The solid doors have a wooden panel in a frame. Each panel is glued up from two equal boards, side by side with upright grain, and I would like you to design that board.

The frame's opening is 246 mm wide and 727 mm high. A groove 10 mm wide and 12 mm deep runs round all four sides. The panel may neither split nor force the frame apart when the wood goes from 8 to 12% moisture; it then grows 1.1% across the grain and next to nothing along it. It must not drop out of the grooves either. It carries no load beyond a knock from a hand or a tray.

The planer takes boards up to 200 mm wide. The look is dark wood, unstained. We use 480 boards a year.

A panel that fills the opening and most of the grooves is about 264 mm wide, more than the planer takes, so two boards of 132 mm are right. They are plain walnut, planed and sawn, with square edges for the glue joint.

Across the grain 264 mm grow 2.9 mm. The grooves are 270 apart at their bottoms, which leaves 3 mm at each side, so even a panel that has slid fully to one side has room. Each side edge sits 9 mm deep in its groove when the panel is dry and centred.

Along the grain 0.5 mm at each end is enough, which gives a length of 750 mm.

At 9.5 mm thick the board slides in the 10 mm groove as it is. No tongue has to be cut, and both faces stay flat.

The model, in CadQuery:

```python
"""Door board."""

import cadquery as cq

WIDTH = 900
POST_W = 60
FOOT_H = 30  # room under the base rails
BASE_H = 35
BOARD = 26  # thickness of shelves, floor, top and doors
SHELVES, SHELF_PITCH = 5, 289
GROOVE = 10
GROOVE_D = 12
PANEL_T = GROOVE - 0.5
SWELL, END_ROOM = 3, 0.5  # room at each edge of a panel, and at the ends of panels, top and beads
GAP = 2
STILE_W = 70
PANEL_RAIL_W = 75
MEET = 4
SPAN = WIDTH - 2 * POST_W
SILL = FOOT_H + BASE_H
LEVELS = [SILL + k * SHELF_PITCH for k in range(SHELVES + 1)]  # undersides of floor and shelves
MIDDLE = LEVELS[3]
DOOR_W = (SPAN - MEET) / 2 - GAP
DOOR_RAIL_L = DOOR_W - 2 * STILE_W
SPLIT = MIDDLE + BOARD / 2
LOWER_H = SPLIT - SILL - 1.5 * GAP
PANEL_H = LOWER_H - 2 * PANEL_RAIL_W
FROM_EDGE = (True, False, False)


def panel_board(opening_w, opening_h):
    """Width and length of each of the two boards of a floating panel."""
    return opening_w / 2 + GROOVE_D - SWELL, opening_h + 2 * (GROOVE_D - END_ROOM)


DOOR_BOARD = panel_board(DOOR_RAIL_L, PANEL_H)
length = DOOR_BOARD[1]
width = DOOR_BOARD[0]
thick = PANEL_T

board = cq.Workplane("XY").box(length, width, thick, centered=FROM_EDGE)

result = board
```
